This is the lifting surface of a robot's fork, raised by scissors under a pallet.

Datum: u across and v along, from the fork's middle.
- Two upright ribs below, u = ±57 to ±63, v = -413 to 413, are welded to it.
- Load: 4.9 kN, centred at v = 0, through two rubber pads, 150 mm (u) by 80 mm (v), at v = -80 and 282.
- Stowed, it rests on four ledges, 10 mm wide, whose tips reach in to u = ±70 at v = -180 and 272.
- Moved 48 mm forward, it must pass down between them, straying 1.2 mm sideways.
- A sensor's face, 64 x 26 mm, looks up through it at v = -295.
- On one side, an energy chain's arm and end bracket travel with the fork and stand beside it from u = 70, at v = -425 to -330.
- Fixed parts stand beside it from u = ±78.5; a deck's notch, 106 mm wide, ends at v = -431.
- Dry indoor use; 600 a year.

The same edge has to catch the ledges in one place and miss them 48 mm further on. The plate is 152 mm wide, so it lies 6 mm over each ledge's tip when stowed. Notches at v = 205 to 241, cut in to u = ±66, come over the front ledges after the move. A root narrowed to u = ±65 behind v = -205 clears the rear ones, and the energy chain's arm and end bracket further back. Both leave at least 4 mm, more than the sideways play. The front pad starts at v = 242, and 3 mm of it would hang over notches that ran to v = 245. Ending them at v = 241 still leaves 12 mm to the ledges along v.

I cut it by laser from 6 mm S355, chamfer it, weld it to its ribs and powder coat it. Under a pad it spans 114 mm between the ribs. The pad nearer the load's centre takes 4.9 x 282 / 362 = 3.8 kN. Spread over its 150 mm, that gives 3800/150 x 114² / 8 = 41 N m, or about 86 MPa over the pad's 80 mm.

A 65 x 27 mm window takes the sensor's face. The outline's corners are rounded 3 mm, so they don't snag wrap. A 100 mm wide tab runs back to v = -421.

The part in build123d (millimetres):

```python
"""Fork top."""

from build123d import *

TOP_U = 76
TOP_T = 6
TOP_TIP = 413
TOP_ROOT = -405
TOP_TAB = (50, -421)
TOP_NARROW, TOP_NOTCH, FLAP, FLAP_V = (65, -205), (66, 205, 241), (65, 27), -295  # the notches end 1 mm short of the front pad


def both_sides(half):
    """An outline that is symmetric about x = 0, from its half."""
    return [*half, *((-x, y) for x, y in reversed(half))]


def outline(points, mode=Mode.ADD):
    """A polygon in the open sketch, always counter-clockwise."""
    area = sum(a[0] * b[1] - b[0] * a[1] for a, b in zip(points, [*points[1:], points[0]]))
    Polygon(*(points if area > 0 else points[::-1]), align=None, mode=mode)


def rect(x0, x1, y0, y1, r=0, mode=Mode.ADD):
    with Locations(((x0 + x1) / 2, (y0 + y1) / 2)):
        if r:
            RectangleRounded(abs(x1 - x0), abs(y1 - y0), r, mode=mode)
        else:
            Rectangle(abs(x1 - x0), abs(y1 - y0), mode=mode)


def window(x, y, size, r=3):
    rect(x - size[0] / 2, x + size[0] / 2, y - size[1] / 2, y + size[1] / 2, r, Mode.SUBTRACT)


(narrow, shoulder), (notch, v0, v1), (tab, tab_end) = TOP_NARROW, TOP_NOTCH, TOP_TAB
with BuildPart() as top:
    with BuildSketch() as plan:
        outline(both_sides([(tab, tab_end), (tab, TOP_ROOT), (narrow, TOP_ROOT), (narrow, shoulder), (TOP_U, shoulder),
                            (TOP_U, v0), (notch, v0), (notch, v1), (TOP_U, v1), (TOP_U, TOP_TIP)]))
        fillet(plan.vertices(), 3)
        window(0, FLAP_V, FLAP)
    extrude(amount=TOP_T)

result = top.part
```
